Please design the seal between the two halves of a cast gearbox that works outdoors at IP65, -20 to +65 °C, with grease inside. Gear positions assume 0.46 mm between the faces once clamped.

Take the output screw's axis as origin, in millimetres. Both faces follow a 20 radius round (-35, 0) and run 40 wide to a flat at x 22.5 with 7 radius corners. The wall is 2.3 thick. In one face a cable notch 8.4 wide breaks the wall, at 225° round (-35, 0) from the x axis; the cable's rubber strain relief fills it and stands 0.3 proud until clamped. M4 screws pass at (16.5, 14), (16.5, -14) and (-49.7, 0), and 3 mm dowels at (-13.5, -15.5) and (-44, 12.5). A 22.5 mm gear turns in the plane of the joint, centred at (-20.5, 3.7).

The joint also carries 3000 N, pushing and pulling, so the seal must not creep. Quantity: 20,000 a year.

Soft rubber would seal more easily, but it would creep under the screws, slacken them and let the cover take up the gears' end play. I use gasket card, a nitrile-bound cellulose fibre sheet that stands grease. It is 0.5 mm thick and squeezes 8% to reach the 0.46 mm gap.

The band is 3.1 mm wide on a 2.3 mm wall. Most of the extra lies inward, so a slightly shifted gasket still covers the wall, and it stays about 2 mm clear of the gear. At the cable notch only the strain relief's rubber backs the sheet, and presses it far more lightly than metal does, so that is the spot to watch in the water-jet test. Round each screw and dowel the band widens to leave about 3 mm of sheet beyond the hole. The dowel holes are 3.1 mm, so the dowels hold the gasket in place while the halves close. The shape is flat with no fine detail, and a steel-rule die cuts it in one stroke.

CAD program (CadQuery, mm):

```python
"""Cover gasket."""

from math import acos, atan2, cos, degrees, dist, radians, sin
import cadquery as cq

MOTOR_OFFSET = 35
MOTOR_AXIS = (-MOTOR_OFFSET, 0)
CASE_R = 20
CASE_BACK = 22.5
CASE_CORNER_R = 7
GASKET_T = 0.5
GASKET_WEB = 3
CORNER_SCREW = (16.5, 14)
END_SCREW = (-49.7, 0)
CASE_SCREWS = [CORNER_SCREW, (CORNER_SCREW[0], -CORNER_SCREW[1]), END_SCREW]
CASE_SCREW_HOLE_D = 4.5
DOWELS = [(-13.5, -15.5), (-44, 12.5)]
DOWEL_D = 3


def polar(radius, angle, centre=(0, 0)):
    return (centre[0] + radius * cos(radians(angle)), centre[1] + radius * sin(radians(angle)))


def belt_normals(circles):
    """The way that each straight of a belt faces, from each circle to the next."""
    return [degrees(atan2(b[1] - a[1], b[0] - a[0]) - acos((a[2] - b[2]) / dist(a[:2], b[:2]))) for a, b in zip(circles, circles[1:] + circles[:1])]


def belt(circles, grow=0):
    """The outline of a taut line round circles (x, y, r), listed anticlockwise."""
    normals = belt_normals(circles)
    line = cq.Workplane("XY").moveTo(*polar(circles[0][2] + grow, normals[-1], circles[0]))
    for k, (a, b) in enumerate(zip(circles, circles[1:] + circles[:1])):
        turn = (normals[k] - normals[k - 1]) % 360
        line = line.threePointArc(
            polar(a[2] + grow, normals[k - 1] + turn / 2, a),
            polar(a[2] + grow, normals[k], a),
        ).lineTo(*polar(b[2] + grow, normals[k], b))
    return line.close()


def corners(back, half, radius):
    return [(back - radius, -half, radius), (back - radius, half, radius)]


CASE_CIRCLES = [(*MOTOR_AXIS, CASE_R), *corners(CASE_BACK, CASE_R - CASE_CORNER_R, CASE_CORNER_R)]


def case_outline(grow=0):
    return belt(CASE_CIRCLES, grow)


def screw_lands(radius):
    """A land round each cover screw that runs out through the nearest walls."""
    run = 4 * radius
    lands = (
        cq.Workplane("XY")
        .pushPoints([(x + run / 2 - radius, y + (run / 2 - radius) * y / abs(y)) for x, y in CASE_SCREWS[:2]])
        .rect(run, run)
        .extrude(GASKET_T)
        .edges("|Z")
        .fillet(radius)
    )
    end_land = cq.Workplane("XY").center(END_SCREW[0] - run / 2, 0).slot2D(run + 2 * radius, 2 * radius).extrude(GASKET_T)
    return lands.union(end_land)


def gear_room(wall, screw_r, dowel_r, corner_r):
    """The opening of both gearbox halves, less their screw and dowel bosses."""
    room = case_outline(-wall).extrude(GASKET_T).cut(screw_lands(screw_r))
    for x, y in DOWELS:
        outward = degrees(atan2(y, min(x + MOTOR_OFFSET, 0)))
        boss = (
            cq.Workplane("XY")
            .center(*polar(dowel_r, outward, (x, y)))
            .slot2D(4 * dowel_r, 2 * dowel_r, outward)
            .extrude(GASKET_T)
        )
        room = room.cut(boss)
    return (
        room.faces(">Z")
        .wires()
        .toPending()
        .offset2D(-corner_r)
        .offset2D(corner_r)
        .extrude(-GASKET_T, combine=False)
    )


result = (
    case_outline(0.1)
    .extrude(GASKET_T)
    .cut(gear_room(GASKET_WEB, CASE_SCREW_HOLE_D / 2 + GASKET_WEB + 0.1, DOWEL_D / 2 + GASKET_WEB + 0.1, 0.8))
    .cut(cq.Workplane("XY").pushPoints(CASE_SCREWS).circle(CASE_SCREW_HOLE_D / 2).extrude(GASKET_T))
    .cut(cq.Workplane("XY").pushPoints(DOWELS).circle(DOWEL_D / 2 + 0.05).extrude(GASKET_T))
)
```
